Fitters reach the cables in a robot arm's elbow through a window on top, and something must close it, 300 times a year. The window measures 38 x 38 mm, from x 4 to 42 and y −19 to 19 as seen from the elbow axis, in a flat machined face that runs from x −35 to 56 and y −42 to 42 and has M3 threads at x 3 and 37, y ±23.5. It sees dust, is in plain view, and has to bear a hand leaning on it with 100 N.

A flat plate does this, laser cut from DC01 and painted like the arm. Taken as a strip across the 38 mm window, 2 mm of steel under 100 N sees 950 / 25.3 = 38 MPa. At 1 mm it would be 150 MPa, where soft sheet begins to stay bent.

The plate is 52 x 56 mm with 5 mm corners. It overlaps the window by 4 mm in front, 9 mm at the sides and 10 mm behind, which covers all four threads with metal round them. The holes are 3.4 mm for M3 screws. With nothing bent or countersunk, it needs no work after the laser but tumbling and paint.

The model, in CadQuery:

```python
"""Elbow lid."""

import cadquery as cq

M3_CLEAR = 3.4
LID = (-6, -28, 46, 28)
LID_CORNER = 5
LID_THICK = 2
LID_SCREWS = [(x, y) for x in (3, 37) for y in (-23.5, 23.5)]

x0, y0, x1, y1 = LID

result = (
    cq.Workplane("XY")
    .moveTo((x0 + x1) / 2, (y0 + y1) / 2)
    .rect(x1 - x0, y1 - y0)
    .extrude(LID_THICK)
    .edges("|Z")
    .fillet(LID_CORNER)
    .faces(">Z")
    .workplane(origin=(0, 0, 0))
    .pushPoints(LID_SCREWS)
    .hole(M3_CLEAR)
)
```
